Two lugs under the steel deck of a 690 kg robot hold the pin on which a rocker with two wheels tilts by ±4°; this is one of them, and 400 are needed a year. The pin is 20 mm thick, lies 95.5 mm below the deck's underside, must line up with the other lug and may neither turn nor creep out. It loads a lug with up to 6 kN, up or down, and, when the wheels scrub sideways, the rocker pushes along the pin with 2 kN against one lug alone, while its arms leave room only within 95 mm to either side of the pin.

The sideways push decides the size, since it bends the lug about its thin direction where it meets the deck. S235 plate 15.88 mm thick and 170 mm wide gives 2000 N × 95.5 mm / 7150 mm³ = 27 MPa. The upright load adds little: 6000 N on 170 × 15.9 mm is 2 MPa, and on 20 × 15.9 mm in the bore 19 MPa.

The width stays 10 mm clear of the rocker's arms on both sides. Below the root the bending falls off, so the outline tapers to 76 mm at its lower edge, with rounded corners, and leaves 13 mm of steel under the bore.

The blank is cut by laser and welded to the deck. Welding would pull two finished bores out of line, so both are reamed together afterwards. An M8 thread from below meets the bore at mid-thickness, for a set screw that locks the pin.

The model, in CadQuery:

```python
"""Pivot lug, as it hangs in the robot: z = 0 is the floor, the deck's underside lies at z = 350.47, and the pin runs along x at y = 0."""

import cadquery as cq

PLATE_10 = 9.53
PLATE_16 = 15.88
DECK_HIGH = 360
PIVOT_Z = 255
PIVOT_D = 20

HIGH_UNDER = DECK_HIGH - PLATE_10


def make_pivot_lug():
    half = [(85, HIGH_UNDER), (85, 270), (38, PIVOT_Z - 23)]
    return (
        cq.Workplane("YZ")
        .polyline(half + [(-y, z) for y, z in half[::-1]])
        .close()
        .extrude(PLATE_16)
        .edges("|X")
        .edges(">>Z[-2]")
        .fillet(10)
        .edges("|X")
        .edges("<Z")
        .fillet(15)
        .copyWorkplane(cq.Workplane("YZ"))
        .moveTo(0, PIVOT_Z)
        .circle(PIVOT_D / 2)
        .cutBlind(PLATE_16)
        .copyWorkplane(cq.Workplane("XY", origin=(0, 0, PIVOT_Z)))
        .moveTo(PLATE_16 / 2, 0)
        .circle(8 / 2)
        .cutBlind(-23)
    )


result = make_pivot_lug()
```
